We need the fixed guide that takes the cable harness up through the middle of a welding robot's base joint and keeps the joint's grease out of it. Heights are from the underside of the base's deck, upward.

- Deck: bore 66 mm from 0 to 21 mm, with four M5 threads on an 82 mm circle, opening downward. There is free room below.
- Rotating gear parts: bore 62 mm from 63 to 123 mm.
- Shaft seal in the turret: for a 60 mm shaft, from 125 to 133 mm. It turns round the guide at up to 197°/s.
- Turret floor: 134 mm. The guide must end above it.
- A plastic bell mouth goes in each end, with a spigot of 54.9 mm, 20 mm long.

The harness rubs and twists inside; there is no other load. We build 1,500 robots a year with one in each.

The seal fixes the outside at 60 mm and the bell mouths fix the bore at 55 mm, which leaves a 2.5 mm wall. Steel C45 turned from hollow bar suits that: much metal is cut away outside, but tube and flange are one piece and the seal gets a steel surface. The lip runs at only π × 60 × 197/360 ≈ 103 mm/s, so the tube is blackened and not hardened.

The 60 mm outside passes the rotating 62 mm bore with 1 mm all round. It ends at 136 mm, 2 mm above the turret floor. At the bottom a 65.96 mm pilot centres the tube in the deck with 0.04 mm of play and stops 1 mm short of the deck's top. A flange of 96 × 4 mm bears on the underside, with four 5.5 mm holes for the M5 screws. Grease can creep down through the pilot's play, so flange sealant closes the joint between flange and deck. The standing edges have 0.8 mm lead-ins, which help the tube into the deck. They are too short for the seal: the top end is still 58.4 mm across, where a seal for a 60 mm shaft wants about 56 mm, and the 55 mm bore leaves no metal for that. The tube must therefore go up through the seal under a greased fitting cap, tapered from 56 to 61 mm outside, which is then drawn off upward.

CAD program (build123d, mm):

```python
"""Cable tube of the base joint, upright; z = 0 lies 74 mm below the underside of the base's deck."""

import math
from collections import namedtuple
from build123d import *

Skim = namedtuple("Skim", "name side level outline height walled walls_only", defaults=(4, False, False))  # a machined flat
Bore = namedtuple("Bore", "name side level d depth at cored lead fit", defaults=((0, 0), 0, 0, False))
Holes = namedtuple("Holes", "name side level points d depth kind head sink", defaults=("clear", 0, 0))  # clear, tapped or reamed
Break = namedtuple("Break", "name side level size", defaults=(0.4,))  # the square edges round the flats on one level are broken; up to 0.4 this is not drawn
Round = namedtuple("Round", "start outside inside lead", defaults=((), 0.5))  # a turned piece: steps of (diameter, up to z)


def ring(diameter, count, start=0, at=(0, 0)):
    turns = [math.radians(start + 360 * k / count) for k in range(count)]
    return [(at[0] + diameter / 2 * math.cos(t), at[1] + diameter / 2 * math.sin(t)) for t in turns]


SLIP = 0.04  # a pilot is this much under its bore
PITCH = {3: 0.5, 4: 0.7, 5: 0.8, 6: 1, 8: 1.25, 10: 1.5, 12: 1.75, 16: 2}
CLEAR = {3: 3.4, 4: 4.5, 5: 5.5, 6: 6.6, 8: 9, 10: 11, 12: 13.5, 16: 18}
DECK_UNDER, DECK_TOP = 74, 95  # underside and top of the base's deck
S_TUBE_BORE, S_TUBE_TOP = 55, 210
S_TUBE = Round(DECK_UNDER - 4, [(96, DECK_UNDER), (66 - SLIP, DECK_TOP - 1), (60, S_TUBE_TOP)], [(S_TUBE_BORE, S_TUBE_TOP)], 0.8)
S_TUBE_SCREWS = ring(82, 4, 45)
S_TUBE_CUTS = [Holes("flange screws", "-Z", S_TUBE.start, S_TUBE_SCREWS, CLEAR[5], 5)]


def point(side, level, u=0, v=0):
    return Vector({"X": (level, u, v), "Y": (u, level, v), "Z": (u, v, level)}[side[-1]])


def outward(side):
    return -1 if side[0] == "-" else 1


def spot(side, level, u=0, v=0):
    """A place on a face, with z out of it and x along u."""
    return Plane(point(side, level, u, v), x_dir=point(side, 0, 1), z_dir=point(side, outward(side))).location


def spots(side, level, points):
    return [spot(side, level, *p) for p in points]


def arcs(outline):
    """Start, middle and end of the arc that each circle gives to an outline."""
    normals = [math.atan2(b[1] - a[1], b[0] - a[0]) - math.acos((a[2] - b[2]) / math.dist(a[:2], b[:2])) for a, b in zip(outline, outline[1:] + outline[:1])]
    out = []
    for (u, v, r), first, last in zip(outline, normals[-1:] + normals[:-1], normals):
        turn = (last - first) % math.tau if r > 0 else -((first - last) % math.tau)
        out.append([(u + r * math.cos(first + f * turn), v + r * math.sin(first + f * turn)) for f in (0, 0.5, 1)])
    return out


def rim(outline, side="Z", level=0):
    if len(outline) == 1:
        return Wire.make_circle(outline[0][2], Plane(spot(side[-1], level, *outline[0][:2])))
    bends = [[point(side, level, *p) for p in arc] for arc in arcs(outline)]
    edges = []
    for bend, following in zip(bends, bends[1:] + bends[:1]):
        if (bend[0] - bend[2]).length > 1e-5:
            edges.append(Edge.make_three_point_arc(*bend))
        edges.append(Edge.make_line(bend[2], following[0]))
    return Wire(edges)


def prism(outline, side, start, end, holes=()):
    return Solid.extrude(Face(rim(outline, side, start), [rim(h, side, start) for h in holes]), point(side, end - start))


def spun(points):
    """A body of revolution about z through (radius, z)."""
    return Solid.revolve(Face(Wire.make_polygon([(r, 0, z) for r, z in points])), 360, Axis.Z)


def drilled_depth(holes):
    return holes.depth + {"clear": 0, "reamed": 1, "tapped": 2 * PITCH.get(holes.d, 0)}[holes.kind]


def cutters(cuts):
    """What the flats, bores and holes of a list take away."""
    solids = []
    for cut in (c for c in cuts if not isinstance(c, Break)):
        if isinstance(cut, Skim):
            solids.append(prism(cut.outline, cut.side, cut.level, cut.level + outward(cut.side) * cut.height))
            continue
        r = cut.d / 2
        if isinstance(cut, Bore):
            mouth = [(r, -cut.lead), (r + cut.lead + 0.2, 0.2)] if cut.lead else [(r, 0.2)]
            solids.append(spot(cut.side, cut.level, *cut.at) * spun([(0, -cut.depth), (r, -cut.depth), *mouth, (0, 0.2)]))
            continue
        core = r - {"clear": 0, "reamed": 0.1, "tapped": PITCH.get(cut.d, 0) / 2}[cut.kind]
        floor = [(0, -drilled_depth(cut) - core * math.tan(math.radians(20))), (core, -drilled_depth(cut))]
        wall = [(core, -cut.depth), (r, -cut.depth)] if core < r else []
        mouth = [(r, 0), (cut.head / 2, 0), (cut.head / 2, cut.sink + 0.2), (0, cut.sink + 0.2)] if cut.head else [(r, 0.2), (0, 0.2)]
        hole = spun(floor + wall + mouth)
        solids += [place * hole for place in spots(cut.side, cut.level, cut.points)]
    return solids


def contour(piece, inside=False):
    """The outside or the bore of a turned piece as (radius, z), with a lead-in on each standing edge."""
    steps, way = (piece.inside, -1) if inside else (piece.outside, 1)
    points = []
    for k, (d, end) in enumerate(steps):
        start = steps[k - 1][1] if k else piece.start
        rises = [way * (d - steps[j][0]) / 2 if 0 <= j < len(steps) else math.inf for j in (k - 1, k + 1)]
        first, last = (piece.lead if rise > 1.5 * piece.lead else 0 for rise in rises)
        first, run = (rises[0], 1) if 0 < rises[0] < SLIP else (first, first)  # a pilot tapers into a pressed seat
        points += [(round(d / 2 - way * first, 6), start), (round(d / 2, 6), start + run), (round(d / 2, 6), end - last), (round(d / 2 - way * last, 6), end)]
    return list(dict.fromkeys(points))


def half_section(piece):
    bore = contour(piece, True) if piece.inside else [(0, piece.start), (0, piece.outside[-1][1])]
    return Face(Wire.make_polygon([(r, 0, z) for r, z in contour(piece) + bore[::-1]]))


def flank(module, teeth, shift, backlash):
    """One side of an involute tooth of 20 degrees, from root to past the tip, as (radius, half angle)."""
    pitch_r, pressure = module * teeth / 2, math.radians(20)
    base, root, tip = pitch_r * math.cos(pressure), pitch_r + module * (shift - 1.25), pitch_r + module * (shift + 1.05)
    middle = (math.pi / 2 + 2 * shift * math.tan(pressure) - backlash / module) / teeth + math.tan(pressure) - pressure
    low = max(base, root + 0.35 * module)
    radii = [low + (tip - low) * k / 4 for k in range(5)]
    side = [(r, middle - math.tan(math.acos(base / r)) + math.acos(base / r)) for r in radii]
    return [(root, side[0][1] + 0.3 * module / root), *side]


def tooth_gaps(gear):
    """The gaps of a spur gear about z, with a tooth on +x."""
    side = flank(*gear[:3], gear.backlash)
    a, b = ([Vector(r * math.cos(t), r * math.sin(t), gear.start - 0.01) for r, t in half] for half in (side, [(r, math.tau / gear.teeth - t) for r, t in side]))
    beyond = Vector(0.55 * (a[-1].X + b[-1].X), 0.55 * (a[-1].Y + b[-1].Y), a[-1].Z)
    edges = [Edge.make_spline(a[1:]), Edge.make_spline(b[1:]), *(Edge.make_line(p, q) for p, q in ((a[0], a[1]), (a[-1], beyond), (beyond, b[-1]), (b[1], b[0]), (b[0], a[0])))]
    gap = Solid.extrude(Face(Wire(edges)), (0, 0, gear.end - gear.start + 0.02))
    return [Rot(0, 0, 360 * k / gear.teeth) * gap for k in range(gear.teeth)]


def keyway_reach(servo):
    """From the axis to the bottom of a hub's keyway, DIN 6885."""
    return servo.shaft / 2 + {5: 2.3, 6: 2.8}[servo.key]


piece = S_TUBE
cuts = S_TUBE_CUTS
gear = None
keyed_to = None

with BuildPart() as part:
    revolve(half_section(piece), Axis.Z)
    if gear:
        add(tooth_gaps(gear), mode=Mode.SUBTRACT)
    if keyed_to:
        with BuildSketch(Plane.XY.offset(piece.start)):
            Rectangle(keyway_reach(keyed_to), keyed_to.key, align=(Align.MIN, Align.CENTER))
        extrude(amount=piece.outside[-1][1] - piece.start, mode=Mode.SUBTRACT)
    if cuts:
        add(cutters(cuts), mode=Mode.SUBTRACT)

result = part.part
```
